This piece closes the bottom of a moist, heated food chamber, above a water tank and its wiring. The datum is the chamber's centreline, the cabinet's front plane and the kitchen floor.

- Upper face at height 224 mm, between side walls 596 mm apart and a back wall at depth 696. The base deck lies at height 162.
- All seams watertight.
- A door seal's channel is welded to the front at height 214, on a plane at depth 0.9, with a drip trough below it.
- The tank hangs underneath, centred at depth 310, and weighs about 20 kg full. Its gasket is 312 x 356 mm inside.
- Eighteen 4.2 mm screws hold it. Ten are at 171 mm either side, 84 mm apart; eight are 194 mm before and behind the tank's centre, at 43 and 129 mm either side.
- Condensate must run into the tank, and a loose cover lies over the opening.
- 2,000 a year.

The tank is a light load: 196 N over eighteen screws is 11 N each. Stainless 304 in 0.91 mm is enough and welds well to thin walls. The piece is laser-cut with its opening and holes, then folded down on all four sides.

Sides and back get 20 mm flanges, which lie against the walls for the seams. The front flange goes right down to the base and so carries both the seal's channel and the trough. Below its bend it widens to the full 596 mm. If it stopped at the bend line, a slit of nearly 2 mm would remain at each wall, too wide to weld tight in this sheet.

The opening is 280 x 324 mm, so its edge stands 16 mm inside the gasket all round. Water running off the floor drops into the tank and not onto the seal. The screw holes are 4.8 mm, for clearance.

The model, in FreeCAD:

```python
"""Liner floor."""

import FreeCAD as App
import Part
from FreeCAD import Vector

SKIN = 0.91
HEAVY = 1.9
PAD = 4.76
BEND = 2 * SKIN  # what a bend takes of each leg
CLEAR = 4.8
CASTOR_H = 155.5
DECK = CASTOR_H + PAD + HEAVY
LINER_X = 298
LINER_Y = 696
FLOOR = 224
LAP = 20
TANK_W = 316
TANK_L = 360
TANK_Y = 310
WELL = (280, 324)  # opening in the chamber floor


def round_bends(sheet, axis):
    """Round the bends that run along axis, inside and then outside."""
    for z, radius in ((FLOOR - SKIN, SKIN), (FLOOR, BEND)):
        edges = [
            e for e in sheet.Edges
            if all(abs(v.Z - z) < 1e-4 for v in e.Vertexes)
            and abs(e.tangentAt(e.FirstParameter).dot(axis)) > 0.999
        ]
        sheet = sheet.makeFillet(radius, edges)
    return sheet


# floor sheet with its front and back flanges
profile = [
    (LINER_Y, FLOOR - LAP),
    (LINER_Y, FLOOR),
    (SKIN, FLOOR),
    (SKIN, DECK),
    (2 * SKIN, DECK),
    (2 * SKIN, FLOOR - SKIN),
    (LINER_Y - SKIN, FLOOR - SKIN),
    (LINER_Y - SKIN, FLOOR - LAP),
]
wire = Part.makePolygon([Vector(BEND - LINER_X, y, z) for y, z in profile + profile[:1]])
floor = Part.Face(wire).extrude(Vector(2 * (LINER_X - BEND), 0, 0))
floor = round_bends(floor, Vector(1, 0, 0))

# side flanges
profile = [
    (LINER_X, FLOOR - LAP),
    (LINER_X, FLOOR),
    (-LINER_X, FLOOR),
    (-LINER_X, FLOOR - LAP),
    (SKIN - LINER_X, FLOOR - LAP),
    (SKIN - LINER_X, FLOOR - SKIN),
    (LINER_X - SKIN, FLOOR - SKIN),
    (LINER_X - SKIN, FLOOR - LAP),
]
wire = Part.makePolygon([Vector(x, SKIN + BEND, z) for x, z in profile + profile[:1]])
sides = Part.Face(wire).extrude(Vector(0, LINER_Y - SKIN - 2 * BEND, 0))
sides = round_bends(sides, Vector(0, 1, 0))

# Past its bend a front flange runs out to the walls, so that its seams close for welding.
full_front = Part.makeBox(
    2 * LINER_X, SKIN, FLOOR - BEND - DECK, Vector(-LINER_X, SKIN, DECK)
)

# tank opening and the screw holes around it
well = Part.makeBox(
    WELL[0], WELL[1], 6, Vector(-WELL[0] / 2, TANK_Y - WELL[1] / 2, FLOOR - 3)
)
side_holes = [
    Part.makeCylinder(CLEAR / 2, 20, Vector(i * (TANK_W + 26) / 2, TANK_Y + j * 84, FLOOR - 10))
    for i in (-1, 1)
    for j in (-2, -1, 0, 1, 2)
]
end_holes = [
    Part.makeCylinder(CLEAR / 2, 20, Vector(i * 86, TANK_Y + j * (TANK_L + 28) / 2, FLOOR - 10))
    for i in (-1.5, -0.5, 0.5, 1.5)
    for j in (-1, 1)
]

result = floor.multiFuse([sides, full_front]).removeSplitter()
result = result.cut([well] + side_holes + end_holes).removeSplitter()
Part.show(result)
```
